A gantry's vertical ram ends in a bolted joint that carries a motorised wrist. Design the ram's half of that joint. All positions are in mm from the ram's axis.

The ram above is a steel tube, 160 (x) by 200 (y), with a 5 mm wall. It has guide seats that the joint face must be square to. The wrist below is 220 square. Its four M12 screws come up at x ±92, y ±92 and reach 15 past the joint face. Its two 8 mm dowels stand at (−98, −60) and (98, 55).

Two cable plugs, 27 in diameter, rise through the joint at y ±70.

When the brakes stop the machine, the joint carries 850 N m in any direction and 2.6 kN down. Thirty are made a year, for a hall with coolant mist.

The screws enter from below and lie outside the tube's side walls, so the plate itself holds their threads. At 17 mm it takes the full 15 mm of M12, or 1.25 diameters. Tipped over a corner, one screw sees about 850 / 0.26 = 3.3 kN. Its quarter of the 2.6 kN brings that to 3.9 kN, little for M12.

The outline matches the wrist at 220 mm square. A window of 140 × 180 mm lets the plugs through: their outer edges lie at y ±83.5, inside the window's ±90. It also leaves 5 mm of plate inside the tube's wall.

The plate is S235, laser-cut and welded to the ram. Welding pulls it out of true, so it is faced afterwards, square to the guide seats, and then drilled. The dowel holes differ in y, so the wrist fits only one way round. The joint face is masked when the ram is painted.

CAD program (CadQuery, mm):

```python
"""Ram end plate."""

import cadquery as cq

RAM_FLANGE, RAM_WINDOW = (220, 220, 17), (140, 180)
WRIST_CORNER = 6
WRIST_SCREWS = 184
WRIST_DOWELS = [(-98, -60), (98, 55)]

length, width, thickness = RAM_FLANGE

window = (
    cq.Workplane("XY")
    .rect(*RAM_WINDOW)
    .extrude(thickness)
    .edges("|Z")
    .fillet(min(thickness, 20))
)

plate = (
    cq.Workplane("XY")
    .rect(length, width)
    .extrude(thickness)
    .edges("|Z")
    .fillet(WRIST_CORNER)
    .cut(window)
)

# wrist: M12 screws
plate = (
    plate.faces(">Z")
    .workplane(origin=(0, 0, 0))
    .rarray(WRIST_SCREWS, WRIST_SCREWS, 2, 2)
    .hole(12)
)

# dowels: reamed 8
plate = (
    plate.faces(">Z")
    .workplane(origin=(0, 0, 0))
    .pushPoints(WRIST_DOWELS)
    .hole(8)
)

result = plate
```
